Outside each gearbox of a small tracked robot, a bracket keeps the gearbox's outer side from lifting off the deck. The gearbox is 22.5 mm high and stands on the deck's upper face, the datum. Two M3 screws pass through it at heights of 2.5 and 20 mm, one above the other. The deck is 3 mm thick and has a notch in its edge beside the gearbox, 13.3 mm long and 2.65 mm deep, open outwards; the bracket must slide 0.5 mm either way along it when the track is set. The floor's push on the overhung sprocket lifts the bracket with 4 N at rest and about 6 N in a skid turn. The floor lies 21 mm below the datum, and 10 mm above it must stay free. A track runs 4.5 mm outside the gearbox's face. The robots need 600 a year.

The lift has to go into the deck without another screw, so the bracket is a T whose head hooks under it. A flat T is a laser job, and 3 mm acrylic fills the notch's depth and stays 1.5 mm clear of the track.

The stem is 12 mm wide, which gives the 1 mm of travel in the notch with 0.3 mm of play. The head is 18 mm wide. With the bracket slid fully to one end of the notch, 1.7 mm of it still bears under the deck on the weaker side. The head is 5 mm deep and ends 8 mm below the datum, so about 13 mm of floor clearance remains.

The screw holes are 3.6 mm. That freedom lets the head be pulled hard against the deck, even if the sheet is 0.3 mm off its nominal thickness, before the screws are tightened. Beside a hole 8.4 × 3 mm of acrylic remains, and 6 N gives about 0.25 MPa.

The model, in CadQuery:

```python
"""Motor bracket."""

import cadquery as cq

BOX_H = 22.5
BOX_BOLT_GAP = 17.5
SHEET = 3
BRACKET_W, BRACKET_H = 12, 25
BRACKET_HEAD_W, BRACKET_HEAD_H = 18, 5
BRACKET_HOLE = 3.6  # takes up the deck's thickness, so that the head is set hard against it


def outline_motor_bracket():
    """A T whose head bears under the bottom deck; y = 0 is that deck's upper face."""
    return (
        cq.Sketch()
        .push([(0, (BRACKET_H - SHEET) / 2)])
        .rect(BRACKET_W, BRACKET_H + SHEET)
        .reset()
        .push([(0, -SHEET - BRACKET_HEAD_H / 2)])
        .rect(BRACKET_HEAD_W, BRACKET_HEAD_H)
        .reset()
        .clean()
        .vertices("<Y or >Y")
        .fillet(1)
        .reset()
        .push([(0, (BOX_H - BOX_BOLT_GAP) / 2), (0, (BOX_H + BOX_BOLT_GAP) / 2)])  # TT gearbox fixing
        .circle(BRACKET_HOLE / 2, mode="s")
        .reset()
    )


outline = outline_motor_bracket()

result = cq.Workplane("XY").placeSketch(outline).extrude(SHEET)
```
